Along one side of a competition robot, M6 bolts draw a padded bumper against the chassis. I need the piece that gives each bolt its hold on the side rail.

Measure from the rail's flat top and its inner edge.
- The top is 25.4 mm wide. Its 6.6 mm holes lie 12.7 mm from the inner edge, 25.4 mm apart; use two neighbouring holes.
- The bumper bolt comes in level and square to the rail, 15 mm above the top, midway between those holes.
- The bumper's back stands above the rail's outer edge. Nothing may pass it.
- At one of the three places a belt runs 7.7 mm inside the inner edge, at the bolt's height.

A jolt can pull the bolt outward with 100 N. Indoor use; students handle the part. Three a year.

The bolt is level and the rail's top is flat, so the part is an angle. For three pieces I saw 25.4 × 25.4 × 3.175 mm extruded aluminium angle, which needs no bending or tooling.

The foot covers the rail's top exactly and stops at the bumper's back. The leg stands on the inner edge, which leaves its far side open for a nut. Beside the belt, the nut and the bolt's end must fit within 7.7 mm.

A length of 50.8 mm takes both rail holes with 12.7 mm from each centre to the end. The bumper's hole sits between them, 15 mm up.

The pull bends the leg where it meets the foot: 100 N × 11.8 mm = 1,180 N mm. The section there is 50.8 × 3.175² / 6 = 85 mm³, so the stress is 14 MPa, far below what 6061-T6 bears. Tightening can pull much harder, since 22 mm stands open between the leg and the bumper. At a yield of 240 MPa the leg stays bent from 240 × 85 / 11.8 = 1,730 N, which an M6 bolt reaches at about 2 N m; its usual torque is near 10 N m. So turn the nut only until the bumper touches the chassis, and secure it with thread lock. Tumbling breaks the sawn edges for the students' hands.

The part in CadQuery (millimetres):

```python
"""Bumper bracket."""

import cadquery as cq

INCH = 25.4
BOLT_HOLE = 6.6
PITCH = INCH
CHANNEL_W = 25.4
WALL = 3.175
HOLE_LINE = CHANNEL_W / 2
ANGLE_LEG = 25.4
BUMPER_BRACKET_L = 2 * PITCH

length = BUMPER_BRACKET_L
foot_holes = [(k * PITCH / 2, HOLE_LINE) for k in (-1, 1)]
leg_holes = [(0, 15)]
foot = ANGLE_LEG
leg = ANGLE_LEG
t = WALL

piece = (
    cq.Workplane("YZ")
    .polyline([(0, 0), (foot, 0), (foot, t), (t, t), (t, leg), (0, leg)])
    .close()
    .extrude(length / 2, both=True)
)
piece = piece.cut(cq.Workplane("XY").pushPoints(foot_holes).circle(BOLT_HOLE / 2).extrude(t))
piece = piece.cut(cq.Workplane("XZ").pushPoints(leg_holes).circle(BOLT_HOLE / 2).extrude(-t))

result = piece
```
